Behind the second stage of an oil-immersed vane pump, this plate closes the 140 mm bore against 1 bar and carries the shaft's tail, a 24.92 mm neck and a 6204 bearing (20 x 47 x 14 mm) whose outer ring must float. Seen from the rear, from the shaft's axis (across, up), the bore centres at (0, −10) mm round a 119.95 mm rotor turning counterclockwise; each cell needs relief from 0° on, even full of oil, through a flap with two M5 screws 16 mm apart and 32 mm from its port, while ballast air enters at (50, 37) and oil at (30, 52.5). Both come down from a deck at 85 mm, through M10 x 1 fittings over 8 mm balls whose springs sit 27 mm deep; M10 bolts pass at (±65, 58) and (0, −93), 6 mm dowels enter at (±74, 24), and yearly output is 600.

Bearing, seal and three small ports share one sand-cast iron plate, 26 mm thick. The bearing's seat and the shaft's bore are cut in one chucking, and the inner face is ground to seal the rotor's end.

The seat is 15.5 mm deep. With the 14 mm ring set 0.5 mm below the rear face, 1 mm stays free in front of it, so the ring can float. The 10.5 mm of iron left there surrounds the neck with 0.08 mm of play, a narrow gap that oil fills.

The relief port is 8 mm wide, at (65, −5) mm. It fits between rotor and bore, 1.2 mm clear of the one and 0.8 mm of the other, so the rotor never covers it.

Air and oil each pass a 9 mm pocket and a 4.5 mm way, whose shoulder carries the ball's spring. Ports of 3 mm, drilled 13 mm deep from the inner face, meet these ways.

The part in CadQuery (millimetres):

```python
"""End plate."""

import math
import cadquery as cq

M10_FINE = (10, 1)
PITCH = {4: 0.7, 5: 0.8, 6: 1, 8: 1.25, 10: 1.5, 12: 1.75}
CORE = {M10_FINE: 9, 4: 3.3, 5: 4.2, 6: 5, 8: 6.8, 10: 8.5, 12: 10.2}  # tap drills
CLEAR = {4: 4.5, 5: 5.5, 6: 6.6, 8: 9, 10: 11}
DRILL_POINT = 118
DRAFT, CAST_STOCK = 1, 3
OFFSET = 10
END_T = 26
STATOR_R, STATOR_TOP, STATOR_CORNER, LUG_R = 84, 85, 8, 12
LUG_FILLET = 6
TIE_BOLTS = [(-65, 58), (65, 58), (0, -93)]
DOWELS, DOWEL_D, DOWEL_L = [(-74, 24), (74, 24)], 6, 16
DOWEL_ROOM = DOWEL_L / 2 + 1
RELIEF_AT, RELIEF_D = (65, -5), 8  # second stage: a port in the end plate, under a flap
EXHAUST_Y = 26
JET_PORT = (30, 52.5)
JET_WAY_L = 35
BALLAST_PORT, BALLAST_PORT_D, BALLAST_WAY_D, BALLAST_WAY_L = (50, 37), 3, 4.5, 50
REAR_BEARING = (20, 28.6, 47, 14)
SHAFT_D = 25
REAR_SEAT = REAR_BEARING[3] + 1.5
FLAP_SCREWS, FLAP_THREAD = [(-8, -6), (8, -6)], 10
RELIEF_FLAP = (RELIEF_AT[0] - EXHAUST_Y, RELIEF_AT[1])
RELIEF_SCREWS = [(RELIEF_FLAP[0] + v, RELIEF_FLAP[1] - u) for u, v in FLAP_SCREWS]
BALLAST_THREAD = 10
BALL_POCKET = 27


def drill(plane, places, d, depth):
    """Holes into the face at plane; a negative depth goes in from underneath."""
    return cq.Workplane(plane).pushPoints(places).circle(d / 2).extrude(-depth)


def blind(plane, places, d, depth):
    """Holes that end in the drill's point."""
    into = cq.Vector(0, 0, -math.copysign(1, depth))
    tip = d / 2 / math.tan(math.radians(DRILL_POINT / 2))
    hole = cq.Solid.makeCylinder(d / 2, abs(depth), cq.Vector(0, 0, 0), into).fuse(
        cq.Solid.makeCone(d / 2, 0, tip, into * abs(depth), into)
    )
    return cq.Workplane(plane).pushPoints(places).eachpoint(lambda loc: hole.moved(loc), True)


def lean(height):
    """What draft takes off a cast wall of that height."""
    return height * math.tan(math.radians(DRAFT))


def stator_outline():
    """Stators and plates as cast, before the deck is milled.

    Round below about the stator's bore, square above, with a lug for the lowest tie bolt; the sides lean inward.
    """
    r, top, corner = STATOR_R, STATOR_TOP + CAST_STOCK, STATOR_CORNER
    draft = math.radians(DRAFT)

    # where the top corners' rounding meets the top and the sides
    top_x = r - lean(top + OFFSET) - corner / math.tan(math.pi / 4 + draft / 2)
    side_x = top_x + corner * math.cos(draft)
    side_y = top - corner + corner * math.sin(draft)

    # centre of the fillet beside the lug, and where it meets the round and the lug
    lug_y = TIE_BOLTS[-1][1]
    to_round, to_lug, apart = r + LUG_FILLET, LUG_R + LUG_FILLET, -OFFSET - lug_y
    down = (to_round**2 - to_lug**2 + apart**2) / (2 * apart)
    fx, fy = math.sqrt(to_round**2 - down**2), -OFFSET - down
    round_x, round_y = fx * r / to_round, -OFFSET - down * r / to_round
    lug_end_x = fx * LUG_R / to_lug
    lug_end_y = lug_y + (fy - lug_y) * LUG_R / to_lug

    diagonal = r * math.sqrt(0.5)
    return (
        cq.Workplane("XY")
        .moveTo(r, -OFFSET)
        .lineTo(side_x, side_y)
        .tangentArcPoint((top_x, top), relative=False)
        .lineTo(-top_x, top)
        .tangentArcPoint((-side_x, side_y), relative=False)
        .lineTo(-r, -OFFSET)
        .threePointArc((-diagonal, -OFFSET - diagonal), (-round_x, round_y))
        .tangentArcPoint((-lug_end_x, lug_end_y), relative=False)
        .threePointArc((0, lug_y - LUG_R), (lug_end_x, lug_end_y))
        .tangentArcPoint((round_x, round_y), relative=False)
        .threePointArc((diagonal, -OFFSET - diagonal), (r, -OFFSET))
        .close()
    )


DECK = cq.Plane((0, STATOR_TOP, 0), (0, 0, 1), (0, 1, 0))  # the plate's milled top: (along the shaft, across)


def make_block(length, taper):
    """A casting of the pumping unit with its deck milled; one that is moulded flat tapers along the shaft."""
    milled = cq.Workplane(DECK).rect(4 * length, 4 * STATOR_R).extrude(4 * CAST_STOCK)
    return stator_outline().extrude(length, taper=taper).cut(milled)


def make_side_plate(t, bore):
    return (
        make_block(t, DRAFT)
        .cut(drill("XY", [(0, 0)], bore, -t))
        .cut(drill("XY", TIE_BOLTS, CLEAR[10], -t))
    )


BALL_HOLES = [(END_T / 2, port[0]) for port in (BALLAST_PORT, JET_PORT)]
BALL_WAYS = list(zip(BALL_HOLES, (BALLAST_WAY_L, JET_WAY_L)))

back = cq.Plane((0, 0, END_T), (1, 0, 0), (0, 0, 1))
plate = (
    make_side_plate(END_T, SHAFT_D)
    .cut(drill(back, [(0, 0)], REAR_BEARING[2], REAR_SEAT))  # H7; the outer ring floats
    .edges(cq.selectors.NearestToPointSelector((0, 0, END_T)))
    .chamfer(0.5)
)
plate = plate.cut(drill(back, [RELIEF_AT], RELIEF_D, END_T))

# tapped holes, drilled three pitches deeper
plate = plate.cut(drill(back, RELIEF_SCREWS, 5, FLAP_THREAD))
plate = plate.cut(blind(back, RELIEF_SCREWS, CORE[5], FLAP_THREAD + 3 * PITCH[5]))

plate = plate.cut(blind("XY", DOWELS, DOWEL_D, -DOWEL_ROOM))

# tapped holes in the deck, each with room for a check ball and its spring
plate = plate.cut(drill(DECK, BALL_HOLES, M10_FINE[0], BALLAST_THREAD + 2))
plate = plate.cut(drill(DECK, BALL_HOLES, CORE[M10_FINE], BALL_POCKET))
for place, depth in BALL_WAYS:
    plate = plate.cut(blind(DECK, [place], BALLAST_WAY_D, depth))
plate = plate.cut(drill("XY", [BALLAST_PORT, JET_PORT], BALLAST_PORT_D, -END_T / 2))

result = plate
```
